Camera mounts on a drone clamp to two round rails under its hub, and each rail needs one hanger near its middle. The rail is 12 mm across, and its axis runs level, 23 mm below the hub's flat underside. The hub plate has two M3 clearance holes there, 6 mm either side of the rail's centre line, for screws from above. Behind the hanger, 110 mm away, the rail's end sits in a plain hole; in front it stands free, with the camera's weight centred 71 mm ahead. In a hard landing that pulls the hanger down with about 175 N. The rail is pushed in from the front and must then stay put against vibration, but come out again for repair. Yearly need: 60.

The rail has to slide through, so the hanger is a closed eye with a 12.1 mm hole. An M3 set screw from below locks the rail and can be reached with the aircraft standing. It and the two screws from above are set with medium thread locker, which holds them against vibration and still lets a key turn them out.

The eye is 19 mm across, which leaves 3.45 mm round the rail and just covers the two screws 12 mm apart. It continues upward at full width to a flat top 23 mm above the rail's axis. Two M3 threads, 5 mm deep, go in there and end well above the rail.

It is 8 mm thick along the rail. At the sides of the eye that leaves 2 × 3.45 × 8 = 55 mm², so 175 N gives about 3 MPa. The floor of the eye, on which the rail bears, is weaker, since the set screw's hole leaves only 5 mm of its thickness. Taken as a beam 15.5 mm long, it bends with 175 × 15.5 / 4 = 678 N mm on 5 × 3.45² / 6 = 9.9 mm³, which is about 68 MPa; 6061-T6 yields at about 240 MPa. The threads set the thickness, not the strength. The outline is the same all the way through, so it is milled from 6061 in one profile, then drilled and tapped from top and bottom.

CAD program (FreeCAD, mm):

```python
"""Rail hanger. The rail's axis is z, and y points up to the hub; HUB_Z and RAIL_Z are heights above the ground."""

import FreeCAD as App
import Part
from FreeCAD import Vector

PITCH = {2: 0.4, 2.5: 0.45, 3: 0.5, 4: 0.7, 5: 0.8, 6: 1, 18: 1.5}
HUB_Z = 308
RAIL_D = 12
RAIL_Z = 285
EYE_D = 19
EYE_T = 8
EYE_PLAY = 0.1
EYE_SCREW = 6
EYE_TAP = 5


def tapped(d, depth):
    """A blind tapped hole from z = 0 downward, with its run of tap drill."""
    down = Vector(0, 0, -1)
    hole = Part.makeCylinder(d / 2, depth, Vector(0, 0, 0), down)
    drill = Part.makeCylinder((d - PITCH[d]) / 2, depth + 3 * PITCH[d], Vector(0, 0, 0), down)
    return hole.fuse(drill).removeSplitter()


def rod(d, start, end):
    """A round bar or bore between two points."""
    way = end - start
    return Part.makeCylinder(d / 2, way.Length, start, way)


height = HUB_Z - RAIL_Z

r = EYE_D / 2
z = -EYE_T / 2
left, right = Vector(-r, 0, z), Vector(r, 0, z)
top_left, top_right = Vector(-r, height, z), Vector(r, height, z)
outline = Part.Wire([
    Part.Arc(left, Vector(0, -r, z), right).toShape(),
    Part.LineSegment(right, top_right).toShape(),
    Part.LineSegment(top_right, top_left).toShape(),
    Part.LineSegment(top_left, left).toShape(),
])
eye = Part.Face(outline).extrude(Vector(0, 0, EYE_T))
eye = eye.cut(Part.makeCylinder((RAIL_D + EYE_PLAY) / 2, EYE_T, Vector(0, 0, z)))
for side in (1, -1):
    hole = tapped(3, EYE_TAP)
    hole.Placement = App.Placement(Vector(side * EYE_SCREW, height, 0), App.Rotation(Vector(1, 0, 0), -90))
    eye = eye.cut(hole)
eye = eye.cut(rod(3, Vector(0, 0, 0), Vector(0, -EYE_D, 0)))

result = eye.removeSplitter()
Part.show(result)
```
